Job: take the drive from a small pinion and pass 0.64 N·m, at stall, into a larger pinion on the same axis, in a servo's greased gearbox. Free speed is 254 rpm, and shocks from the horn come back through it.

Take z = 0 at the wheel's underside, on its axis.
- Driver: 10 teeth, module 0.4, 20°, shifted outward by 0.42, at 9.0 mm centres; toothed from z = −0.4 to 2.35, hardened.
- Own pinion: 10 teeth, module 0.5, shifted outward by 0.42, 6.4 across, coming from below and ending at z = 2.35. Its top end can be turned down to suit.
- Other gears pass underneath at z = −0.4. The pin's bush stands overhead at z = 2.6.
- The output's hub, 6.6 across, turns 10.75 mm away.

Make 100,000 a year.

Centres of 9.0 with a 10-tooth, module 0.4 pinion give 35 teeth. Shifted inward by 0.42, the wheel is 14.4 across and clears the output's hub by 0.25.

The tooth force at stall is 640 / 7.0 = 91 N on a face of 2.2. That puts an estimated 1,750 MPa on the flanks, so the wheel is 16MnCr5, case-hardened after hobbing. A phosphate coat holds grease on the teeth.

A press fit alone would have to carry the torque by friction. Instead the bore is broached from a 4.3 pilot with ten splines in the pinion's own tooth form, cut off at 5.0. Their flanks bear about 36 MPa. A small cone at one end leads the pinion in. Otherwise the wheel is a plain disc, hobbed straight through.

The model, in build123d:

```python
"""Third wheel, drawn upside down: z = 0 here is its upper face in the gearbox, and its pinion enters at z = 2.2, by the cone.

Case-hardened steel: at stall its flanks bear 1750 MPa and its roots 380."""

from math import acos, cos, hypot, pi, radians, sin, tan
from build123d import *

MESH_3 = (0.4, 10, 35)
MESH_4 = (0.5, 10, 33)
PRESSURE_ANGLE = 20
SHIFT = 0.42  # pinions outward, wheels inward
BACKLASH = 0.02  # off the tooth thickness of each gear; all the servo's meshes together give 0.4 degrees at its output shaft, and with the play on pins and journals 0.9


def pinion_d(mesh):
    return round(mesh[0] * (mesh[1] + 2 + 2 * SHIFT) - 0.05, 1)


def wheel_d(mesh):
    return round(mesh[0] * (mesh[2] + 2 - 2 * SHIFT) - 0.05, 1)


WHEEL_3_B = 2.2
WHEEL_3_BORE = 5.0
GEAR_EDGE = 0.1
DOWN = (Align.CENTER, Align.CENTER, Align.MAX)


def polar(radius, angle):
    return radius * cos(angle), radius * sin(angle)


def teeth(module, count, shift, tip_d, fillet_r=0):
    """Section of an involute gear with one tooth on +X."""
    pressure = radians(PRESSURE_ANGLE)
    pitch_r = module * count / 2
    base_r, root_r, tip_r = pitch_r * cos(pressure), pitch_r + module * (shift - 1.25), tip_d / 2
    thickness = module * (pi / 2 + 2 * shift * tan(pressure)) - BACKLASH

    def half(radius):
        roll = acos(min(base_r / radius, 1))
        return thickness / 2 / pitch_r + tan(pressure) - pressure - tan(roll) + roll

    foot_r = max(base_r, root_r)
    flank = [foot_r, (foot_r + tip_r) / 2, tip_r]
    with BuildSketch(mode=Mode.PRIVATE) as section:
        with BuildLine():
            for k in range(count):
                middle, gap = 2 * pi * k / count, pi / count
                for side in (-1, 1):
                    ThreePointArc(*[polar(r, middle + side * half(r)) for r in flank])
                    if foot_r > root_r:
                        Line(*[polar(r, middle + side * half(r)) for r in (root_r, foot_r)])
                ThreePointArc(*[polar(tip_r, middle + side * half(tip_r)) for side in (-1, 0, 1)])
                ThreePointArc(*[polar(root_r, middle + gap + side * (gap - half(root_r))) for side in (-1, 0, 1)])
        make_face()
        if fillet_r:
            fillet([v for v in section.vertices() if hypot(v.X, v.Y) < root_r + 0.01], fillet_r)
    return section.sketch


def pinion_teeth(mesh):
    return teeth(mesh[0], mesh[1], SHIFT, pinion_d(mesh) + 0.02)


def wheel_teeth(mesh, fillet_r=0):
    return teeth(mesh[0], mesh[2], -SHIFT, wheel_d(mesh) + 0.02, fillet_r)


def spline_pilot_d(mesh):
    """The drilled hole that a wheel's splines are broached from; it clears the pinion's roots."""
    return round(mesh[0] * (mesh[1] + 2 * SHIFT - 2.5) + 0.15, 1)


def spline_section(mesh, bore):
    """A wheel's bore: it has the shape of the stubbed teeth of the pinion that it sits on."""
    with BuildSketch(mode=Mode.PRIVATE) as section:
        add(pinion_teeth(mesh))
        Circle(bore / 2, mode=Mode.INTERSECT)
        Circle(spline_pilot_d(mesh) / 2)
    return section.sketch


def flat_wheel(mesh, width, pinion_mesh, bore):
    """A plain wheel, splined for its pinion."""
    with BuildPart() as wheel:
        extrude(wheel_teeth(mesh), amount=width, dir=(0, 0, 1))
        extrude(spline_section(pinion_mesh, bore), amount=width, dir=(0, 0, 1), mode=Mode.SUBTRACT)
        with Locations((0, 0, width)):
            Cone(spline_pilot_d(pinion_mesh) / 2 - GEAR_EDGE, spline_pilot_d(pinion_mesh) / 2 + 2 * GEAR_EDGE, 3 * GEAR_EDGE, align=DOWN, mode=Mode.SUBTRACT)
    return wheel.part


THIRD_WHEEL = (MESH_3, WHEEL_3_B, MESH_4, WHEEL_3_BORE)

result = flat_wheel(*THIRD_WHEEL)
```
